The foot joins the pedestal of a take-out robot to the top of a moulding machine's fixed platen. Measure from its centre, x across the machine.

- Platen threads: M16 at x ±112, y ±82 mm.
- A 180 mm square steel column, 6 mm wall, is welded on centrally.
- Four 6 mm gussets stand on the column's ±x faces at y ±54 and reach 38 mm out from it.
- Overturning pulls up to 5.5 kN on a screw.
- The column must stay open below, for washing and powder coating.
- The platen leaves 300 × 240 mm.
- 60 a year.

The column and gussets are steel and welded on, so the foot is S235 too, laser-cut from 15 mm plate with the screw holes drilled to 18 mm.

Plate of 260 × 200 mm puts 18 mm between each hole's centre and the edges, and carries the gussets' full 38 mm. The screws stand 22 mm outside the column's face. Two of them at 5.5 kN bend the plate there with 11,000 × 22 = 242 N m. Over a section modulus of 200 × 15²/6 = 7,500 mm³ that is 32 MPa, without counting the gussets. Thinner plate would carry it, but stiffness at the root counts at the far end of a long beam.

A 60 mm hole in the middle lets the column drain and vent. The corners are rounded to 10 mm.

CAD program (CadQuery, mm):

```python
"""Foot."""

import cadquery as cq

FOOT_L, FOOT_W, FOOT_T = 260, 200, 15
FOOT_BOLT_X, FOOT_BOLT_Y = 112, 82  # four M16 into the platen
PLATE_R = 10  # corners of the foot
VENT_D = 60  # opening under the column
CLEAR = {3: 3.4, 4: 4.5, 5: 5.5, 6: 6.6, 8: 9, 10: 11, 12: 13.5, 16: 18}

foot = (
    cq.Workplane("XY")
    .rect(FOOT_L, FOOT_W)
    .extrude(FOOT_T)
    .edges("|Z")
    .fillet(PLATE_R)
    .faces(">Z")
    .workplane(origin=(0, 0, FOOT_T))
    .hole(VENT_D)
    .faces(">Z")
    .workplane(origin=(0, 0, FOOT_T))
    .rarray(2 * FOOT_BOLT_X, 2 * FOOT_BOLT_Y, 2, 2)
    .hole(CLEAR[16])
)

result = foot
```
